This block joins the parts that dispense molten wax by gravity, inside a narrow sheet-metal nose.

- Datum: nozzle's axis at the block's underside; y rearward, z up, mm.
- From below: nozzle at the origin, M8 x 1, 10 long, O-ring 8 x 1.5. Flow screw at y = 24, M6 x 0.75, with an 8 mm shank in an O-ring 8 x 1.5; the shank's top must stop at z = 6.75. M4 fixings at (±15, 24).
- From the rear: solenoid operator, M12 x 1, with an O-ring 12 x 1.5 under its shoulder. Its 6.5 mm rubber tip closes 14 ahead of its shoulder and lifts 1.5.
- From above: wax elbow at y = 34, its taper thread R1/8 sealed with PTFE tape in a G1/8 hole.
- Also: cartridge heater 6.5 x 40, 100 W; on top, a clamp for sensor and cut-out, and an earth lug.
- Room: 50 wide, and 28 high at y = -10.
- Wax at 55 to 70 °C and 0.6 to 1.3 kPa must never set inside.
- 300 a year.

Wax that sets anywhere between valve and nozzle stops the station, so one heated block of 40 x 54 x 26 holds every passage. Milled 6061 aluminium keeps it even. It loses about 8 x 0.0092 m² x 40 K = 3 W, and end to end that makes 3 x 0.054 / (167 x 0.00104) = 1 K.

Wax enters from above into an 11 mm chamber, bored from the rear. A straight 4 mm bore leads on from the seat, past the flow screw, to the nozzle. At 1.5 lift the seat opens π x 4 x 1.5 = 19 mm², more than the bore's 12.6, so the seat doesn't throttle.

The seat is a crest 5 across and 0.8 high round the bore. The rubber tip bears on 7 mm² instead of the 21 mm² of a flat face, so the same spring presses three times as hard.

The heater lies beside the bore, held by a set screw. The flow screw's hole steps down 6.75 up, to stop its shank.

The part in CadQuery (millimetres):

```python
"""Valve block. Wax enters from above, stands in the plunger's chamber, and leaves through the seat past the flow screw."""

import cadquery as cq

T = 1.5
PLATE_T = 19
GUTTER_DEPTH = 9
JET_THREAD = 8
JET_THREAD_L = PLATE_T - GUTTER_DEPTH
SPACER_T, VALVE_W, VALVE_H, VALVE_FRONT, VALVE_REAR = 4, 40, 26, -8, 46  # from the nozzle's axis
BORE_D = 4
BORE_Z = 12
SEAT_Y = 32
PORT_Y = 34
THROTTLE_Y = 24
CHAMBER_D, CREST_D, CREST_H, NOZZLE_TAP = 11, 5, 0.8, JET_THREAD_L + 1.5
CARTRIDGE_X = -15
CARTRIDGE_Z = 18
CARTRIDGE_D = 6.5
CARTRIDGE_L = 40
GRUB_Y = 40
VALVE_SCREWS, VALVE_EARTH_AT, VALVE_CLAMP_AT = [(-15, THROTTLE_Y), (15, THROTTLE_Y)], (14, 36), (0, 10)
RING_SEAT = 1.2
G18 = 9.728
G18_PITCH = 0.907
G18_CORE = 8.8
THROTTLE_D = 6
THROTTLE_PITCH = 0.75
SHANK_D = 8
SHANK_L = 8.5
THROTTLE_TURNS = 5
SHANK_SEAT, THROTTLE_TAP = SHANK_L - SPACER_T - T + THROTTLE_TURNS * THROTTLE_PITCH, 16
VALVE_FACES = {
    "bottom": cq.Plane(origin=(0, 0, 0), xDir=(-1, 0, 0), normal=(0, 0, -1)),
    "top": cq.Plane(origin=(0, 0, VALVE_H), xDir=(1, 0, 0), normal=(0, 0, 1)),
    "rear": cq.Plane(origin=(0, VALVE_REAR, 0), xDir=(1, 0, 0), normal=(0, 1, 0)),
}
VALVE_HOLES = {
    "bottom": [((0, 0), [(12, RING_SEAT), (7, BORE_Z + 3), (JET_THREAD, NOZZLE_TAP, 1)]),
               ((0, THROTTLE_Y), [(SHANK_D + 2 * RING_SEAT, 2), (SHANK_D + 0.2, SHANK_SEAT), (THROTTLE_D - THROTTLE_PITCH, THROTTLE_TAP + 1.5), (THROTTLE_D, THROTTLE_TAP, THROTTLE_PITCH)]),
               *[(at, [(3.3, 11.7), (4, 10.5, 0.7)]) for at in VALVE_SCREWS]],
    "top": [((0, PORT_Y), [(G18_CORE, 10), (G18, 8, G18_PITCH)]), *[(at, [(3.3, 9.5), (4, 8, 0.7)]) for at in (VALVE_EARTH_AT, VALVE_CLAMP_AT)],
            ((CARTRIDGE_X, GRUB_Y), [(2.5, VALVE_H - CARTRIDGE_Z), (3, 6.5, 0.5)])],
    "rear": [((0, -BORE_Z), [(16, RING_SEAT), (CHAMBER_D, VALVE_REAR - SEAT_Y), (BORE_D, VALVE_REAR - 1), (12, 7, 1)]),
             ((CARTRIDGE_X, -CARTRIDGE_Z), [(CARTRIDGE_D - 0.2, CARTRIDGE_L + 1), (CARTRIDGE_D, CARTRIDGE_L)])]}

valve = (
    cq.Workplane("XY")
    .box(VALVE_W, VALVE_REAR - VALVE_FRONT, VALVE_H, centered=(True, False, False))
    .translate((0, VALVE_FRONT, 0))
)
for face, holes in VALVE_HOLES.items():
    for at, steps in holes:
        for d, depth, *thread in steps:
            valve = valve.cut(cq.Workplane(VALVE_FACES[face]).center(*at).circle(d / 2).extrude(-depth))

# leaves a narrow crest for the plunger's rubber tip
valve = valve.cut(
    cq.Workplane("XZ", origin=(0, SEAT_Y, BORE_Z))
    .circle(CHAMBER_D / 2)
    .circle(CREST_D / 2)
    .extrude(CREST_H)
)

result = valve
```
